- It keeps a small flanged ball bearing from walking out of its seat in a rotating flange.
- Datum: the shoulder on which the bearing's flange rests; depths run away from it.
- Bearing flange: 11.2 mm across, 0.6 mm thick. Behind it only the outer ring, outside 8.9 mm, may be touched.
- A 7.2 mm shaft passes through the middle and turns against this part.
- Two M1.6 screws come from the far side of the shoulder, 8 mm either side of the centre. Their tips reach 1.6 mm past the datum; no nut can be fitted.
- Room: 2.7 mm deep, within 11 mm of the centre on the line of the screws, 9 mm elsewhere.
- The shaft's gears are straight-toothed, so there is no steady thrust, only handling and shock.
- 1,500 a year.

With no room for nuts, the plate must carry the threads itself. Stainless sheet of 1.6 mm gives each M1.6 screw four and a half pitches, which thin aluminium would hold less well. The outline is laser cut, then the recess is milled and the holes tapped.

A recess 11.6 mm across and 0.6 mm deep takes the bearing's flange, so the plate lies flat on the shoulder around it. The 9 mm hole stays on the outer ring and clears the shaft by 0.9 mm all round.

The outline is a lozenge, because metal is needed only round the bearing and the two screws. The 6.5 mm middle radius leaves a 0.7 mm rim beside the recess, and the 2.1 mm ends leave 1.3 mm round each thread. The whole is 20.2 × 13 mm.

The model, in build123d:

```python
"""Bearing retainer."""

import math
from collections import namedtuple
from build123d import *

Bearing = namedtuple("Bearing", "bore outside width inner_land outer_land flange flange_t", defaults=(0, 0))
Screw = namedtuple("Screw", "d length head clear recess key cone", defaults=(0,))
CENTRE_BEARING = Bearing(6, 10, 3, 7.2, 8.9, 11.2, 0.6)  # MF106-2RS
RETAINER_SCREW = Screw(1.6, 4.5, 3, 1.8, "cross", 1.7)  # JCIS 10-70 wafer head
RETAINER_R = 8
RETAINER_ANGLE = -30
RETAINER_RECESS_D = CENTRE_BEARING.flange + 0.4
RETAINER_T = 1.6
RETAINER_HUB_R = 6.5
RETAINER_END_R = 2.1
RETAINER_HOLE = 9


def polar(r, angle):
    return r * math.cos(math.radians(angle)), r * math.sin(math.radians(angle))


def face_at(z, rear=False):
    """A plane to drill from: toward +Z, away from the shoulder, or toward -Z if rear is set."""
    return Plane((0, 0, z), x_dir=(1, 0, 0), z_dir=(0, 0, 1 if rear else -1))


def lozenge(grow, z):
    """The outline of the bearing retainer at height z, widened all round by grow."""
    hub, end = RETAINER_HUB_R + grow, RETAINER_END_R + grow
    lean = math.degrees(math.acos((hub - end) / RETAINER_R))
    x, y = polar(end, lean)
    with BuildSketch(Plane.XY.offset(z).rotated((0, 0, RETAINER_ANGLE))) as sketch:
        with BuildLine():
            ThreePointArc((RETAINER_R + x, -y), (RETAINER_R + end, 0), (RETAINER_R + x, y))
            for side in (1, -1):
                Line((RETAINER_R + x, side * y), polar(hub, side * lean))
                RadiusArc(polar(hub, side * lean), (0, side * hub), -side * hub)
            mirror(about=Plane.YZ)
        make_face()
    return sketch.sketch


with BuildPart() as plate:
    extrude(lozenge(0, 0), RETAINER_T, dir=(0, 0, 1))
    with Locations(face_at(0)):
        CounterBoreHole(RETAINER_HOLE / 2, RETAINER_RECESS_D / 2, CENTRE_BEARING.flange_t)
    with PolarLocations(RETAINER_R, 2, RETAINER_ANGLE):
        Hole(RETAINER_SCREW.d / 2)

result = plate.part
```
